This is the friction part of a motor's holding brake, which must hold 7 N m when springs press it with 486 N between a fixed plate and an armature. It sits on a steel disc core whose flange is 2 mm thick and 56 mm across, with six round notches, 5 mm wide, centred on its rim; a 41 mm boss stands out of the flange. With the brake released, plate and armature are 5.6 mm apart, and 0.2 mm of that must be free gap. Three posts 8 mm in diameter stand round the disc at radius 35.5. It works dry, hot from the brake's coil, and turns at up to 4,500 rpm when free; 6,000 pieces are needed a year.

Two rubbing faces share the torque. A filled phenolic compound with friction 0.35, in a ring from 48 to 62 mm, has a mean radius of 27.5 mm and holds 2 × 0.35 × 486 × 0.0275 = 9.4 N m. The pressure is 486/1,210 = 0.4 N/mm².

The compound is hot-pressed round the core's flange in one piece, not glued on as two rings, so no glue line adds to the thickness. It fills the six notches, which key it against turning, and beyond the 56 mm rim it is solid from face to face.

Thickness decides the air gap: 5.6 less 0.2 leaves 5.4 mm, or 1.7 mm on each side of the flange. Pressing cannot hold that closely enough, so both faces are turned afterwards. The 62 mm outside passes the posts with 0.5 mm to spare, and the 48 mm bore stays clear of the boss.

CAD program (FreeCAD, mm):

```python
"""Lining. Hot-pressed round the core's rim in one piece; both faces are finished afterwards."""

import FreeCAD as App
import Part
from FreeCAD import Vector

DISC_D, LINING_ID, LINING_T = 62, 48, 1.7
DISC_CORE_D = 56
DISC_T = 2
DISC_KEYS = 6
DISC_KEY_D = 5


def ring(outer, inner, height, z):
    base = Vector(0, 0, z)
    return Part.makeCylinder(outer / 2, height, base).cut(Part.makeCylinder(inner / 2, height, base))


def disc_flange():
    """Its rim is scalloped, which keys the lining."""
    key = Part.makeCylinder(DISC_KEY_D / 2, DISC_T, Vector(DISC_CORE_D / 2, 0, 0))
    keys = [key.rotated(Vector(0, 0, 0), Vector(0, 0, 1), i * 360 / DISC_KEYS) for i in range(DISC_KEYS)]
    return Part.makeCylinder(DISC_CORE_D / 2, DISC_T).cut(keys)


stock = 0

part = ring(DISC_D, LINING_ID, DISC_T + 2 * (LINING_T + stock), -LINING_T - stock)
part = part.cut(disc_flange())

result = part.removeSplitter()
Part.show(result)
```
